This open tub holds the lower buffer of a small gel tank and carries everything above it. Sizes are from the tank's centre, with z from the bench.

- Hold 250 ml that covers an electrode at z 33.5, running along x to ±36.5.
- Stand two plate packs, 102 wide, at |y| 21.7 to 26.2, with their feet at z 7 and buffer free to flow beneath.
- Carry a core at x ±45.5, z 50.5. Its body lies within |y| 14.5. Its flanges, 102 wide, lie at |y| 14.5 to 21.5 and reach down to z 31.
- Hold down its two spring hooks: tips at x ±54.4, top at z 46.9, |y| up to 7.5.
- Carry a lid at z 54; its skirt is 111.6 x 150.6 inside and ends at z 50.
- The buffer level must be visible. Water and mild detergent only.
- 3,000 a year.

The buffer must be seen and the lips must survive hooks snapping past, so I mould the tub in clear polycarbonate with 2 mm walls.

A plain box, 98 × 137 mm inside, would take 380 ml to reach the electrode. I raise the floor with a ridge between the plate packs, 26 mm high outside, and an arched recess in each end. What remains is deep where the plates stand and in the four corners.

Four ledges, 2 mm wide, carry the plates at z 7. The floor is at z 5, so buffer passes under the gels.

At the waist the walls come in to x 45.5 to carry the core. The rim there continues outward as a lip, 3 mm thick with its underside at z 47.5. The hooks catch 1.1 mm under it with 0.6 mm to spare in height. The rim is lowered at this point, and chamfers lead the core's flanges into their pockets.

The main walls have draft and the lips open downward, so the mould needs no slides.

The model, in build123d:

```python
"""Lower chamber."""

from build123d import *

DRAFT = 1
SIDES = (1, -1)
CORNERS = [(s, t) for s in SIDES for t in SIDES]
UP = (Align.CENTER, Align.CENTER, Align.MIN)
WALL = 2
FOOT_D, FOOT_H, FOOT_X, FOOT_Y = 11, 3, 38, 59
TUB_X, TUB_Y, TUB_Z, TUB_R, TUB_TAPER, TUB_EDGE = 51, 70.5, 54, 5, 4.5, 3
RIM_W, RIM_Z, RIM_LIP = 4.5, 50.5, 1.8
WAIST_X, POCKET_X, POCKET_Y, POCKET_R = 45.5, 54.5, (16.5, 33), 4.2
ARCH_X, ARCH_Y, ARCH_Z, ARCH_TAPER = 28, 39, 34, 5.5
NICHE_W, NICHE_Y, NICHE_Z = 14, 30, 15
RIDGE_Y, RIDGE_Z, SEAT_Y, SEAT_Z = 13, 26, 11.7, 28
RIM_GAP_Y, CATCH_Y, CATCH_Z, LEAD_IN = 15, 12, 47.5, (3, 4)
LEDGE_X, LEDGE_L, LEDGE_Z = 44, 7, 7
FACE_Y = 21.5
CORNER_X = 34
SEAL_GAP = 0.2
ALUMINA_T = 1
GEL_T = 1.5
RIM_X, RIM_Y = TUB_X + RIM_W, TUB_Y + RIM_W
ALUMINA_Y = FACE_Y + SEAL_GAP
GLASS_Y = ALUMINA_Y + ALUMINA_T + GEL_T


def hump(x, y, z, taper, corner, edge):
    """A drafted block over the spans x and y, narrowing from z[0] to z[1], with rounded corners and far edges."""
    base = Plane(origin=(sum(x) / 2, sum(y) / 2, z[0]), x_dir=(1, 0, 0), z_dir=(0, 0, z[1] - z[0]))
    with BuildPart(base) as block:
        Box(abs(x[1] - x[0]), abs(y[1] - y[0]), abs(z[1] - z[0]), align=UP)
        draft(block.faces().filter_by(Axis.Z, reverse=True), base, taper)
        fillet(block.edges().group_by(Axis.Z)[1], corner)
        fillet(block.faces().sort_by(Axis.Z)[-1 if z[1] > z[0] else 0].edges(), edge)
    return block.part


def arch(i):
    """The finger recess in one end of the tub, with a niche in each back corner, grown by i."""
    with BuildPart() as recess:
        add(hump((-ARCH_X - i, ARCH_X + i), (ARCH_Y - i, 2 * TUB_Y), (0, ARCH_Z + i), ARCH_TAPER, 5 + i, 3 + i))
        for s in SIDES:
            x = ARCH_X - 0.5
            add(hump((s * (x - NICHE_W - i), s * (x + i)), (NICHE_Y - i, ARCH_Y + 15), (0, NICHE_Z + i), ARCH_TAPER, 5.2 + i, 5 + i))
            if not i:
                fillet([e for e in recess.edges(Select.NEW) if e.center().Z > 0.1], WALL + 0.5)
    return recess.part


def tub_form(i):
    """The tub as a solid, inset by i: its outside at 0, the room in it at one wall."""
    floor, edge, end = FOOT_H + i, TUB_EDGE - i, arch(i)
    with BuildPart() as form:
        add(hump((i - WAIST_X, WAIST_X - i), (-ARCH_Y, ARCH_Y), (TUB_Z, floor), DRAFT, TUB_R - i, edge))
        for s in SIDES:  # a basin at each end of the waist
            add(hump((i - TUB_X, TUB_X - i), (s * (POCKET_Y[0] + 1 + i), s * (TUB_Y - i)), (TUB_Z, floor), TUB_TAPER, TUB_R - i, edge))
        ridge = hump((-TUB_Y, TUB_Y), (-RIDGE_Y - i, RIDGE_Y + i), (0, RIDGE_Z + i), ARCH_TAPER, 10, 4 + i)
        for hollow in (ridge, end, end.rotate(Axis.Z, 180)):
            add(hollow, mode=Mode.SUBTRACT)
            if not i:
                fillet(form.edges(Select.NEW), WALL)
        for s, t in CORNERS:  # pockets for the plates' edges and, higher up, the core's flanges
            for y, z in ((POCKET_Y[0], floor), (SEAT_Y, SEAT_Z + i)):
                add(hump((t * CORNER_X, t * (POCKET_X - i)), (s * (y + i), s * (POCKET_Y[1] - i)), (TUB_Z, z), DRAFT, POCKET_R - i, edge))
    return form.part


def rim_gap():
    """Where the rim is lowered for the core, with chamfers that lead its flanges into their pockets."""
    with BuildPart() as gap:
        with BuildSketch(Plane.YZ):
            Polygon((-RIM_GAP_Y, RIM_Z), (RIM_GAP_Y, RIM_Z), (RIM_GAP_Y + 2, TUB_Z + 2), (-RIM_GAP_Y - 2, TUB_Z + 2), align=None)
        extrude(amount=RIM_X + 1, both=True)
        with BuildSketch(Plane.YZ):
            y = SEAT_Y + WALL + 0.4
            Polygon((y, RIM_Z - LEAD_IN[1]), (y, RIM_Z), (y - LEAD_IN[0], RIM_Z), align=None)
            mirror(about=Plane.YZ)
        extrude(amount=POCKET_X - POCKET_R - 0.5, both=True)
    return gap.part


with BuildPart() as tub:
    add(hump((-RIM_X, RIM_X), (-RIM_Y, RIM_Y), (RIM_Z, TUB_Z), DRAFT, TUB_R + RIM_W, 1))
    with BuildSketch(Plane.XY.offset(RIM_Z)):
        RectangleRounded(2 * (RIM_X - RIM_LIP), 2 * (RIM_Y - RIM_LIP), TUB_R + RIM_W - RIM_LIP)
    extrude(amount=TUB_Z - WALL - RIM_Z, mode=Mode.SUBTRACT)
    add(tub_form(0).split(Plane.XY.offset(TUB_Z - 1), Keep.BOTTOM))
    with Locations((0, 0, CATCH_Z)):  # the lips that the core hooks under
        Box(2 * RIM_X, 2 * CATCH_Y, RIM_Z - CATCH_Z, align=UP)
    add(tub_form(WALL), mode=Mode.SUBTRACT)
    add(rim_gap(), mode=Mode.SUBTRACT)
    with Locations((0, 0, FOOT_H + WALL)), GridLocations(2 * LEDGE_X, 2 * GLASS_Y, 2, 2):  # ledges for the plates
        Box(WALL, LEDGE_L, LEDGE_Z - FOOT_H - WALL, align=UP)
    with GridLocations(2 * FOOT_X, 2 * FOOT_Y, 2, 2):
        Cylinder(FOOT_D / 2, FOOT_H, align=UP)
        Cylinder(FOOT_D / 2 - WALL, FOOT_H, align=UP, mode=Mode.SUBTRACT)
    fillet(tub.edges().group_by(Axis.Z)[0], 0.7)

result = tub.part
```
